Two gears in a robot wrist stand too far apart to mesh: a pinion of 20 teeth and a wheel of 42, both module 0.6 with a 20° pressure angle, their axes parallel and 39.3 mm apart. Design the gear that links them. It turns on a fixed 6 mm pin in a drawn-cup needle bearing, 10 mm outside and 6 mm long, between two walls 6.3 mm apart. The wheel passes up to 5 N m in either direction, at 172° a second, and swings 60° each way. The mesh is greased and shut in by a hood. We build 200 wrists a year.

The gear must at least bridge the gap: 12.6 + 6 + 2r can't be less than 39.3 mm, so r is at least 10.35 mm. Thirty-four teeth give 10.2 and fall short; thirty-five give 10.5 and fit with the axis slightly off the line of centres.

At the wheel's 12.6 mm radius, 5 N m is 400 N. A face 6 mm wide fills the space between the walls with 0.3 mm to spare, and puts roughly 400 / (6 x 0.6 x 0.37) = 300 MPa on the tooth roots. The load reverses, so the teeth are bent both ways, and soft flanks would wear, so I use case-hardened 16MnCr5. The blank is turned, then hobbed on its bore so that teeth and bearing run true, hardened, and the bore ground for the pressed needle cup. Between bore and tooth roots 4.7 mm of rim remain. The teeth are thinned by 0.03 mm for backlash.

The model, in CadQuery:

```python
"""Idler gear. Runs between two walls, and reaches up to the wheel under a hood"""

from math import acos, cos, degrees, radians, sin, tan
import cadquery as cq

NEEDLE = (6, 10, 6)
MODULE = 0.6
BACKLASH = 0.03
IDLER_TEETH = 35
IDLER_W = 6


def polar(r, angle):
    return r * cos(radians(angle)), r * sin(radians(angle))


def gear_outline(teeth, plane):
    """Involute teeth of 20 degrees, the first of them on the plane's x axis."""
    pitch_r, step = MODULE * teeth / 2, 360 / teeth
    base, root, tip = pitch_r * cos(radians(20)), pitch_r - 1.25 * MODULE, pitch_r + MODULE
    involute = lambda r: degrees(tan(a := acos(min(base / r, 1))) - a)
    half = lambda r: step / 4 - degrees(BACKLASH / 2 / pitch_r) + involute(pitch_r) - involute(r)
    foot = max(base, root)
    outline = cq.Workplane(plane).moveTo(*polar(root, -half(root)))
    for middle in (k * step for k in range(teeth)):
        if base > root:
            outline = outline.lineTo(*polar(base, middle - half(base)))
        outline = (
            outline
            .threePointArc(polar(pitch_r, middle - half(pitch_r)), polar(tip, middle - half(tip)))
            .lineTo(*polar(tip, middle + half(tip)))
            .threePointArc(polar(pitch_r, middle + half(pitch_r)), polar(foot, middle + half(foot)))
        )
        if base > root:
            outline = outline.lineTo(*polar(root, middle + half(root)))
        outline = outline.lineTo(*polar(root, middle + step - half(root)))
    return outline.close()


result = (
    gear_outline(IDLER_TEETH, "XY")
    .extrude(IDLER_W)
    .faces(">Z")
    .workplane(origin=(0, 0, 0))
    .hole(NEEDLE[1])
)
```
